- Carries a small motor that hangs shaft down and turns together with a toy's rotor, while its shaft stands still.
- Datum: the motor's front face, on the axis. Can: 24.4 mm across, 12.3 mm long. Front boss: 6 mm across, 1.2 mm high. Two 2 mm holes are 17 mm apart. Terminals stand 2.5 mm out of the rear.
- An ABS blade tray closes the top, 15.3 mm above the datum, and stays on for good. It has a 25.2 mm ring reaching 2.8 mm down, and two keys 1 x 4.7 mm with 0.45 mm corner radii, 1 mm deep, 34.8 mm apart.
- A fixed collar ends 1.9 mm below the datum.
- Up to 9 mm above the datum, stay within a 14.4 mm radius; eyes stand beside it.
- Torque 0.24 mN m, up to 400 rpm; a child pulls the rotor off with up to 30 N.
- Sunny windowsill. 20,000 a year.

There is little room beside the eyes, so the cup is a thin shell: 27.4 mm across at the mouth, with a 1 mm wall and a 1.2 mm floor. ABS bonds to the tray with solvent, and a two-plate mould makes the cup without slides.

Eight crush ribs, set to 24.31 mm, grip the can and centre it without needing an exact bore. They are 7 mm high, with a ramp on top to lead the motor in. Two 1.4 mm pegs enter the motor's holes and stop it from turning. When the rotor is pulled off, the floor lifts the can, so the ribs do not carry that force.

A 6.2 mm hole lets the boss through. At 16.5 mm high, the cup leaves 3 mm over the can for the terminals and the tray's ring. Two hollow ears at the mouth, 38 mm over all, take the keys; they begin above the eyes.

The model, in build123d:

```python
"""Motor cup. Its ribs grip the can of a 300-size motor, and two pegs key it; the two hollow ears take the blade tray's keys.
Its underside is z = 0, so the motor's front face, the brief's datum, is at z = 1.2; the shaft points down."""

import math
from functools import cache
from build123d import *

POCKET_DRAFT, POCKET_R, FLOOR_R = 1, 0.9, 0.4
WALL = 1.2
TIGHT = 0.09  # on the diameter of the crush ribs, whose mould is tuned to +-0.03
PLAY = 0.2  # on the diameter of the boss's hole
BLADE_EDGE_R = 0.3
CUP_D, CUP_H = 27.4, 16.5
EAR_L, EAR_W, EAR_H = 38, 7, 3.3
EAR_WALL = 1
CUP_DRAFT, CUP_WALL = 0.7, 1
CRUSH_RIBS, CRUSH_RIB_W, CRUSH_RIB_H, CRUSH_RIB_RAMP = 8, 1, 7, 2  # grip the motor's can
PEG_D, PEG_H, PEG_DRAFT = 1.4, 0.8, 3  # enter the motor's two M2 holes, in place of screws
MOTOR_D = 24.4
MOTOR_BOSS_D = 6
MOUNT_PITCH = 17
CUP_MOUTH_D = CUP_D - 2 * CUP_WALL
UP = (Align.CENTER, Align.CENTER, Align.MIN)


@cache
def pocket(length, width, depth, angle=POCKET_DRAFT):
    """A cored pocket under z = 0."""
    with BuildPart() as cutter:
        with BuildSketch():
            RectangleRounded(length, width, POCKET_R)
        extrude(amount=-depth)
        draft(cutter.faces().filter_by(Axis.Z, reverse=True), Plane.XY, -angle)
        fillet(cutter.faces().sort_by(Axis.Z)[0].edges(), FLOOR_R)
    return cutter.part


seat, wall, rib_top = (MOTOR_D - TIGHT) / 2, CUP_MOUTH_D / 2, WALL + CRUSH_RIB_H
with BuildPart() as rib:
    with BuildSketch(Plane.XZ):
        Polygon((seat, WALL), (wall, WALL), (wall, rib_top + CRUSH_RIB_RAMP), (seat, rib_top), align=None)
    revolve(axis=Axis.Z, revolution_arc=math.degrees(CRUSH_RIB_W / seat))
with BuildPart() as cup:
    with BuildSketch(Plane.XY.offset(CUP_H)):
        Circle(CUP_D / 2)
    extrude(amount=-CUP_H, taper=CUP_DRAFT)
    fillet(cup.faces().sort_by(Axis.Z)[0].edges(), BLADE_EDGE_R)
    with BuildSketch(Plane.XY.offset(CUP_H)):
        Rectangle(EAR_L, EAR_W)
    extrude(amount=-EAR_H, taper=POCKET_DRAFT)
    with BuildSketch(Plane.XY.offset(CUP_H)):
        Circle(wall)
    extrude(amount=WALL - CUP_H, taper=CUP_DRAFT, mode=Mode.SUBTRACT)
    Cylinder((MOTOR_BOSS_D + PLAY) / 2, WALL, align=UP, mode=Mode.SUBTRACT)
    with BuildSketch(Plane.XY.offset(WALL)), GridLocations(MOUNT_PITCH, 0, 2, 1):
        Circle(PEG_D / 2)
    extrude(amount=PEG_H, taper=PEG_DRAFT)
    with Locations((0, 0, CUP_H)):
        add(pocket(EAR_L - 2 * EAR_WALL, EAR_W - 2 * EAR_WALL, EAR_H - EAR_WALL), mode=Mode.SUBTRACT)
    with PolarLocations(0, CRUSH_RIBS, start_angle=180 / CRUSH_RIBS):
        add(rib.part)

result = cup.part
```
